- Holds one upright precursor bath in the open slot of a plastic shelf.
- Datum: bath axis; x points toward the cabinet.
- Bath: steel cylinder, 76.1 mm across, up to 5 kg filled. The slot's round end supports it on the cabinet side.
- Shelf: its front face is at x = −8, with two M4 threads at y = ±49 for 16 mm screws.
- The next bath's nearest screw is 22 mm from this one's.
- The strap must grip hard enough to carry the bath's weight by friction, even if the gas joints above give no support.
- Operators take it off by hand to change a bath.
- Bath surface: −10 to 40 °C, often wet with condensation.
- 50 a year.

A bath of 5 kg weighs 49 N. Friction acts at the strap and at the slot behind, so with a coefficient of 0.2 the strap must press with 49 / (2 × 0.2) = 123 N, about 61 N per screw. Two M4 screws give that easily.

I laser-cut a strip of half-hard 301, 16 × 1.5 mm, fold its ears and roll its middle. The shelf's front face reaches 9 mm above the screws' middle, so the strip stays on it. The folds have an inside radius of 3 mm, since this strip can crack in a tighter one. It also springs back in the fold, so I set each strap's gap on a 76.1 mm bar. It doesn't rust in condensation, and 50 a year need no press tool. Tumbling takes the sharp edges off, since hands hold it at every change.

- **Middle:** it is a bow of 46 mm radius, wider than the bath, and touches the bath only in front. Its arms stand clear, so they bend as a spring over their whole length. The slot's sides reach 8 mm past the bath's axis and keep the bath from rolling out sideways.
- **Ears:** they stand 1.5 mm off the shelf when the strap just touches the bath. The screws close that gap and so draw the strap tight; ears that lay flat would stop them first. Bath tube varies by some 0.4 mm either way, so the arms bend by 1.1 to 1.9 mm. With the ears held flat on the shelf, each millimetre presses the bath with about 80 N per screw. That makes 88 N on the thinnest bath, where 61 N is needed, and about 160 N on the thickest, where the bow begins to lie on the bath and stiffens. The stress is then about 160 N × 21 mm / 6 mm³ = 560 MPa. Half-hard 301 yields at about 760 MPa, so the strap springs back and holds the next bath too. The ears tilt as they close, and their tips meet the shelf first, after about 1.2 mm. Up to there the strap gives only some 20 N per millimetre, or about 25 N per screw, which is too little: the screws must be turned on until the ears lie flat. A 10 mm strip of soft 304 that followed the bath would bend only in its short ears. It would yield right through at about 5.6 mm³ × 210 MPa / 13.8 mm = 86 N per screw and spring back only about 0.2 mm, so on a thinner bath a used strap could sit loose and leave 5 kg hanging on the gas joints.
- **Holes:** they are slots, 5.8 × 4.5 mm, because the ears slide inward by up to 1.3 mm as they close. Round holes would catch on the screws and make the spring far stiffer.
- **Length:** the ears end 7 mm beyond the screws, which leaves 8 mm to the next strap.

The part in CadQuery (millimetres):

```python
"""Jacket strap. Its ears stand off the shelf, so that the screws draw it tight."""

from math import cos, radians, sin, tan
import cadquery as cq

RIGHT = (1, 0, 0)
BACK = (0, 1, 0)
CLEAR = {3: 3.4, 4: 4.5, 5: 5.5, 6: 6.6, 8: 9}
BUBBLER_X = -80
JACKET_D = 76.1
SHELF_X = -88
STRAP_EAR = 49
STRAP_W = 16
STRAP_T = 1.5
STRAP_BOW = 46  # the middle's radius: wider than the bath, so that the arms stand clear and spring
STRAP_WRAP = 60
STRAP_DRAW = 1.5
STRAP_SLIDE = 1.3  # the ears move so far inward as they close


def polar(radius, angle):
    return radius * cos(radians(angle)), radius * sin(radians(angle))


r, x, ear = (JACKET_D + STRAP_T) / 2, SHELF_X - BUBBLER_X - STRAP_DRAW - STRAP_T / 2, STRAP_EAR + 7
touch = polar(STRAP_BOW, 180 - STRAP_WRAP)
touch = (touch[0] + STRAP_BOW - r, touch[1])  # the bow's front lies on the bath
y = touch[1] + (x - touch[0]) / tan(radians(STRAP_WRAP))

# The bend between ear and bow, of radius 2.5 * STRAP_T for half-hard strip, starts and ends this far from the corner
setback = 2.5 * STRAP_T * tan(radians(STRAP_WRAP / 2))
bend = (x - setback * sin(radians(STRAP_WRAP)), y - setback * cos(radians(STRAP_WRAP)))

path = (
    cq.Workplane("XY")
    .moveTo(x, -ear)
    .lineTo(x, -y - setback)
    .tangentArcPoint((bend[0], -bend[1]), relative=False)
    .lineTo(touch[0], -touch[1])
    .threePointArc((-r, 0), touch)
    .lineTo(*bend)
    .tangentArcPoint((x, y + setback), relative=False)
    .lineTo(x, ear)
    .wire()
)
strap = cq.Workplane(cq.Plane((x, -ear, 0), RIGHT, BACK)).rect(STRAP_T, STRAP_W).sweep(path)

holes = (
    cq.Workplane("YZ")
    .workplane(offset=x - STRAP_T)
    .pushPoints([(s * (STRAP_EAR + STRAP_SLIDE / 2), 0) for s in (-1, 1)])
    .slot2D(CLEAR[4] + STRAP_SLIDE, CLEAR[4])
    .extrude(2 * STRAP_T)
)

result = strap.cut(holes)
```
